This plate is the right wall of a multicopter's cage and carries a folding boom. Take x toward the tail and z up from the boom's axis. A hinge block sits on the outer face with M3 threads at (8.3, -8.3), (-14, ±8) and (-5, 8.3), and 3 mm dowels at (1, -8.6) and (-14, 0). A hard landing brings 55 N m through it, bending the wall inward and outward. Twelve 2 mm wires enter at x 4.8 and climb to the deck. M2.5 screws join floor (z -44; x ±38, ±48.5), deck (z 42; x ±21, ±60) and a 2 mm front plate (front at x -80; z 35.5, 28, -24.5, -32.5), all 6 mm in from the outer face. The canopy takes M2 screws at x -74, -44.5, -17 and 44.5, z 39.5; a boom clip takes M2.5 at (58.5, ±7). The battery passes 9.5 mm inside the outer face. Yearly need: 120.

Floor and deck are 86 mm apart, so 55 N m puts 640 N into each. Between hinge block and deck that bends the wall by 640 x 30.5 = 19.5 N m. A 2.5 mm web would see about 500 MPa even over 37 mm, so a pad of that width, 8 mm thick, runs from deck to floor. Beside the wire channel 27 mm of it works fully, at about 68 MPa.

Elsewhere I keep the 2.5 mm web and open it with windows. Bosses 9 mm deep hold the edge threads and just clear the battery. Thick and thin areas in one piece call for milling, from 6061-T6 plate and mostly from the inner side. No cutter can leave a sharp inside corner, so the two where the pad meets the deck's bosses, at x ±18.5 and z 35, have the windows' radius of 1.55 mm.

The hinge block's screws enter from inside, with their heads sunk 3 mm into the pad. The wires pass a slot and rise in a channel 10 mm wide, cut into the pad until 1.5 mm is left outside. Sharp edges could chafe the wires through, so the slot's are rounded by 0.5 mm, inside and outside.

CAD program (CadQuery, mm):

```python
"""Right side plate. y runs outward from the cage's middle, and the outer face lies at 47.5."""

import math
import cadquery as cq

PITCH = {2: 0.4, 2.5: 0.45, 3: 0.5, 4: 0.7}  # metric coarse threads
CLEAR = {2: 2.4, 2.2: 2.5, 2.5: 2.9, 2.9: 3.2, 3: 3.4}
LEAD_IN = 0.4
ROOT_SCREWS, ROOT_GRIP, ROOT_HEAD = [(-8.3, -8.3), (14, -8), (14, 8), (5, 8.3)], 5, 6.2
ROOT_DOWELS = [(-1, -8.6), (14, 0)]
ROOT_DOWEL = (3, 8)
WAY_D = 10
WAY_Y = -4.8
WAY_RISE = 6
WAY_EDGE = 0.5  # the rounding of the slot's edges, so that they don't chafe the wires
SHEET, CAGE_Y, CAGE_FRONT, FLOOR_Z, DECK_Z = 2, 47.5, -80, -44, 42  # top of the floor, underside of the deck
WEB, PAD, BOSS, BOSS_H, SCREW_Y = 2.5, 8, 9, 7, 41.5
CHANNEL_FLOOR = 1.5
FLOOR_SCREWS, FRONT_SCREWS, DECK_SCREWS = (-48.5, -38, 38, 48.5), (35.5, 28, -24.5, -32.5), (-60, -21, 21, 60)
SIDE_OUTLINE = [(CAGE_FRONT, FLOOR_Z), (76, FLOOR_Z), (76, -30), (62, -14), (62, 27), (73, 38), (73, DECK_Z), (CAGE_FRONT, DECK_Z)]
SIDE_PAIRS = [[(18.5, 0), (18.5, 26.5), (26, 32.5), (52.5, 32.5)], [(33, 5), (54, 24), (54, -13.5)],
              [(19, -9), (27.5, -3), (56, -29), (24.5, -29)]]
SIDE_SMALL = [[(-70, 30.5), (-61, 36), (-61, 26)], [(-70, -28.5), (-61, -23), (-61, -33)], [(-67, -18), (-63, -18), (-63, 21), (-67, 21)]]
SIDE_DROPS, SIDE_DROP = (6.5, 28.5), (8.5, 5.5)
RAILS = (13, 66)
FRONT_BOSSES = (24, -20.5, -36.5)
FLOOR_BOSS = (34, 53)
PAD_HALF = 18.5
WINDOW_R = 1.55
DROP_ANGLE = 55
CLIP_X = (-74.5, 58.5)  # the left wall's clip and this one's: both walls get both pairs of holes, and the first stays empty here
CLIP_SCREWS = 7
CANOPY_SCREWS = (-74, -44.5, -17, 44.5)
CANOPY_SCREW_Z = 39.5

face = cq.Workplane("XZ", origin=(0, CAGE_Y, 0))  # the outer face; extrusions run inward
front, rail, way, (near, far), (upper, *lower) = CAGE_FRONT + SHEET, DECK_Z - BOSS_H, -WAY_Y, RAILS, FRONT_BOSSES


def outline(points, depth, radius=0):
    """A polygon with rounded corners, extruded inward from the outer face."""
    body = face.polyline(points).close().extrude(depth)
    return body.edges("|Y").fillet(radius) if radius else body


def between(xs, ys, depth):
    return outline([(xs[0], ys[0]), (xs[1], ys[0]), (xs[1], ys[1]), (xs[0], ys[1])], depth)


def flip_x(points):
    return [(-a, b) for a, b in points]


def corners(a, b):
    return [(i * a, j * b) for i in (-1, 1) for j in (-1, 1)]


# for the slot's inner edge, over which the wires turn up; it keeps 0.1 mm clear of the channel's walls
way_top = (way, CAGE_Y - CHANNEL_FLOOR, WAY_RISE)
bend = WAY_EDGE * (1 - math.sqrt(0.5))
rounding = (
    cq.Workplane("XY", origin=way_top)
    .moveTo(0, 0)
    .lineTo(WAY_D / 2 + WAY_EDGE, 0)
    .threePointArc((WAY_D / 2 + bend, bend), (WAY_D / 2, WAY_EDGE))
    .lineTo(0, WAY_EDGE)
    .close()
    .revolve(360, (0, 0, 0), (0, 1, 0))
    .intersect(cq.Workplane("XY", origin=way_top).box(WAY_D - 0.2, 2 * WAY_D, 2 * WAY_D))
)

web = (
    outline(SIDE_OUTLINE, WEB)
    .edges("|Y")
    .filter(lambda e: e.Center().x > 0 and FLOOR_Z + 1 < e.Center().z < DECK_Z - 1)
    .fillet(5)
)

# the pad takes the boom's moment to the deck's and the floor's screws
# its top runs on within the deck's bosses, so that the corners under them can be rounded
flank = [(far, DECK_Z), (far, rail), (PAD_HALF, rail), (PAD_HALF, FLOOR_Z + BOSS_H), (FLOOR_BOSS[0], FLOOR_Z + BOSS_H), (FLOOR_BOSS[0], FLOOR_Z)]
pad = (
    outline(flank + flip_x(flank)[::-1], PAD)
    .edges("|Y")
    .filter(lambda e: abs(e.Center().x) < PAD_HALF + 1 and e.Center().z < 0)
    .fillet(3)
    .edges("|Y")
    .filter(lambda e: abs(e.Center().x) < PAD_HALF + 1 and e.Center().z > 0)
    .fillet(WINDOW_R)
)
channel = (
    cq.Workplane("XZ", origin=(way, CAGE_Y - CHANNEL_FLOOR, DECK_Z))
    .slot2D(2 * DECK_Z + WAY_D, WAY_D, 90)
    .extrude(PAD)
)
part = web.union(pad).cut(channel)

# for the screws of floor, deck and front plate
bosses = (
    outline([(front, DECK_Z), (-near, DECK_Z), (-near, rail), (front + BOSS_H, rail), (front + BOSS_H, upper), (front, upper)], BOSS)
    .edges("|Y")
    .edges(cq.selectors.NearestToPointSelector((front + BOSS_H, CAGE_Y - BOSS / 2, rail)))
    .fillet(3)
)
part = part.union(bosses)
part = part.union(between((near, far), (rail, DECK_Z), BOSS))
part = part.union(between((front, front + BOSS_H), lower, BOSS))
for s in (-1, 1):
    part = part.union(between([s * x for x in FLOOR_BOSS], (FLOOR_Z, FLOOR_Z + BOSS_H), BOSS))

for window in [*SIDE_PAIRS, *map(flip_x, SIDE_PAIRS), *SIDE_SMALL]:
    part = part.cut(outline(window, PAD, WINDOW_R))
for x, z in corners(*SIDE_DROPS):
    if z < 0 or x * way < 0:
        part = part.cut(face.pushPoints([(x, z)]).slot2D(*SIDE_DROP, math.copysign(DROP_ANGLE, x * z)).extrude(PAD))
part = part.cut(face.pushPoints([(way, WAY_RISE / 2)]).slot2D(WAY_RISE + WAY_D, WAY_D, 90).extrude(PAD))

# the slot's edges, outside and inside
part = (
    part.faces(">Y")
    .edges(cq.selectors.BoxSelector((way - WAY_D, CAGE_Y - 1, -WAY_D), (way + WAY_D, CAGE_Y + 1, WAY_D)))
    .fillet(WAY_EDGE)
    .cut(rounding)
)

# root screws, with their heads inside, and the clips' screws
part = (
    part.copyWorkplane(cq.Workplane("XZ", origin=(0, CAGE_Y - PAD, 0)))
    .pushPoints(flip_x(ROOT_SCREWS))
    .cboreHole(CLEAR[3], ROOT_HEAD, PAD - ROOT_GRIP)
    .pushPoints([(x, z) for x in CLIP_X for z in (-CLIP_SCREWS, CLIP_SCREWS)])
    .hole(2.5)
)

# reamed dowel holes with a lead-in, and the canopy's screws; seen from outside, x runs backwards
dowel_d = ROOT_DOWEL[0] + 0.03
canopy = [(-x, CANOPY_SCREW_Z) for x in CANOPY_SCREWS]
part = (
    part.copyWorkplane(cq.Workplane(cq.Plane((0, CAGE_Y, 0), (-1, 0, 0), (0, 1, 0))))
    .pushPoints(ROOT_DOWELS)
    .cskHole(dowel_d, dowel_d + 2 * LEAD_IN, 90)
    .pushPoints(canopy)
    .hole(2, 5)
    .pushPoints(canopy)
    .hole(2 - PITCH[2], 6.5)  # past its thread, a tapped hole has the core size
)

# screws in the plate's edges
floor_edge = cq.Workplane("XY", origin=(0, SCREW_Y, FLOOR_Z))
deck_edge = cq.Workplane("XY", origin=(0, SCREW_Y, DECK_Z))
front_edge = cq.Workplane("YZ", origin=(front, SCREW_Y, 0))
front_points = [(0, z) for z in FRONT_SCREWS]
part = (
    part.cut(floor_edge.pushPoints([(x, 0) for x in FLOOR_SCREWS]).circle(2.5 / 2).extrude(BOSS_H))
    .cut(deck_edge.pushPoints([(x, 0) for x in DECK_SCREWS]).circle(2.5 / 2).extrude(-(BOSS_H + 0.1)))  # out past the pad's rounded corners
    .cut(front_edge.pushPoints(front_points).circle(2.5 / 2).extrude(BOSS_H + 1))
    .cut(front_edge.pushPoints(front_points).circle((2.5 - PITCH[2.5]) / 2).extrude(BOSS_H + 2.5))
)

result = part
```
